The right hand of a reception robot rests, open, behind the screen on its chest. It doesn't move or hold anything, but it shows from the side, and children will pull its fingers. Datum: the middle of the wrist's flat face; z points to the screen, y up along it, x to the robot's middle.

- Forearm: ends in an oval of about 46 x 44 mm, whose edge is rounded at 6 mm, so that some 34 x 32 mm of it is flat, with a hole of 20.2 mm through its 3 mm wall; the joint is glued.
- Screen: its back lies parallel to the wrist's face, 43.5 mm in front of it. The hand must stay behind it, within 50 mm outward of the datum and 200 mm upward.
- Five fingers, the thumb toward the robot's middle.
- Load: 50 N across a fingertip.
- Smooth, painted, wiped daily. 150 a year.

Only 43.5 mm lies between wrist and screen, so the palm turns up at once: it grows out of the wrist's oval and ends 42 mm from it, with the fingers lying flat along the screen's back.

Each finger is a slim cone, 12 mm thick at its root and rounded at the tip. The longest stands about 52 mm clear of the palm; 50 N at its tip bends it with 2.6 N m, some 17 MPa, which PA12 bears with more than a factor of two. The fingers are solid and root in the thick top of the palm. Below that the palm is hollow, to save powder and weight. Its walls are 3 to 4 mm thick, but only about 2 mm where the palm slopes out under the fingers. That is enough: 50 N at the longest fingertip bends the palm there with some 5 N m, and a ring of 2 mm wall and 51 mm mean diameter takes this at under 2 MPa.

A stub of 20 mm diameter and 8 mm length enters the forearm and centres the hand for gluing. Its 15 mm bore opens into the hollow, so loose powder gets out after sintering. Spread fingers would need a complicated mould; at 150 a year sintering is cheaper. Sanding and gloss paint finish it.

The hand's square edge stands over the forearm's rounded one. Left open, the groove between them, 6 mm wide and deep, would catch dirt all round the wrist. So it is filled with white paintable sealant once the hand is glued on, about 1 ml, and smoothed flush with both parts before the sealant skins. A sintered lip in its place would run out to a feather edge, which chips.

CAD program (FreeCAD, mm):

```python
"""Right hand."""

import math
import FreeCAD as App
import Part
from FreeCAD import Vector

PRINT_WALL = 2.5
DOWEL = (20, 1.5, 30)


def ellipse(z, y, wide, high):
    center = Vector(0, y, z)
    if high > wide:
        curve = Part.Ellipse(center + Vector(0, high, 0), center + Vector(-wide, 0, 0), center)
    else:
        curve = Part.Ellipse(center + Vector(wide, 0, 0), center + Vector(0, high, 0), center)
    return Part.Wire([curve.toShape()])


def make_left_hand():
    """It lies open behind the screen, fingers up"""
    # sealant fills the groove between its square edge and the forearm's rounded one
    sections = ((0, 0, 23, 22), (14, 4, 26, 27), (30, 14, 33, 39), (42, 15, 31, 38))
    hand = Part.makeLoft([ellipse(*s) for s in sections], True, False, False, 8)

    added = []
    for x, y, long, spread in ((-19, 30, 66, 6), (-6.5, 34, 72, 2), (6.5, 34, 68, -2), (19, 30, 56, -7), (-14, 6, 52, 52)):
        angle = math.radians(spread)
        direction = Vector(-math.sin(angle), math.cos(angle), 0)
        finger = Part.makeCone(6, 5.5, long, Vector(x, y, 34), direction)
        added.append(finger)
    added.append(Part.makeCylinder(DOWEL[0] / 2, 8, Vector(0, 0, -8)))
    hand = hand.multiFuse(added)

    sections = ((3, 0, 20, 19), (14, 4, 23, 24), (30, 14, 30, 35))
    hand = hand.cut(Part.makeLoft([ellipse(*s) for s in sections], True, False, False, 8))
    return hand.cut(Part.makeCylinder(DOWEL[0] / 2 - PRINT_WALL, 20, Vector(0, 0, -10)))


piece = make_left_hand()

result = piece.mirror(Vector(0, 0, 0), Vector(1, 0, 0))
Part.show(result)
```
